Four of these hold each of our oil cylinders together, and one kind must serve both bore sizes.

Along the rod, from the front face of the stack: a loose plate from 0 to 10 mm, the front cover to 44, the tube's zone to 288 and the rear cover to 310. The front cover is tapped M6 from 10 to 20 mm, because the covers must stay clamped when the loose plate and its nuts come off. All other holes are 6.6 mm. Beside the tube there is room for 7.2 mm across. Both ends take an M6 nut 5.2 mm high on a 1.6 mm spring washer.

The worst pull comes as the larger piston brakes: 14.8 kN, shared by four. The nuts are tightened to 7 N m. Workshop air, some oil and coolant. With three cylinder versions at 1,000 each, that makes 12,000 a year.

Each rod carries 14.8/4 = 3.7 kN at worst, and the joint mustn't open. At 7 N m an M6 nut gives about 7/(0.2 × 0.006) = 5.8 kN, so the clamp holds with over a third to spare. The thread's 20.1 mm² then sees 290 MPa, more than mild steel bears, so I take an alloy steel, 42CrMo4.

The rod is plain 6 mm drawn bar, cut to length and threaded at both ends, then zinc plated against coolant. Keeping one diameter means that it needs no turning along its length, and it passes the tube in the 7.2 mm available.

The rear thread is 14 mm long. At the front that length would stop 5 mm short of the cover's tapping, and the rod couldn't hold the covers. So the front thread is 32 mm long: 9 mm outside, 10 through the loose plate, 10 in the cover and 3 for the run-out.

It is 328 mm long, the 310 mm stack plus 9 mm at each end. Washer and nut take 6.8 mm of that, so 2.2 mm stands proud. Both ends have 0.5 mm chamfers to start the threads.

CAD program (CadQuery, mm):

```python
"""Tie rod."""

import cadquery as cq

STROKE = 200
TRAVEL = STROKE + 0.5  # from stop to stop, so that the stroke holds to +1/-0
FRONT, REAR = 44, 22  # covers; the front one with its retainer
SPIGOT = 8
PISTON, PLATE = 17.5, 10  # the piston's two halves
TUBE = TRAVEL + PISTON + PLATE + 2 * SPIGOT
BODY = FRONT + TUBE + REAR
EDGE = 0.5
TIE, TIE_OUT = 6, 9  # both threads are drawn plain


rod = (
    cq.Workplane("YZ", origin=(-TIE_OUT, 0, 0))
    .circle(TIE / 2)
    .extrude(BODY + 2 * TIE_OUT)
    .faces("<X or >X")
    .edges()
    .chamfer(EDGE)
)

result = rod
```
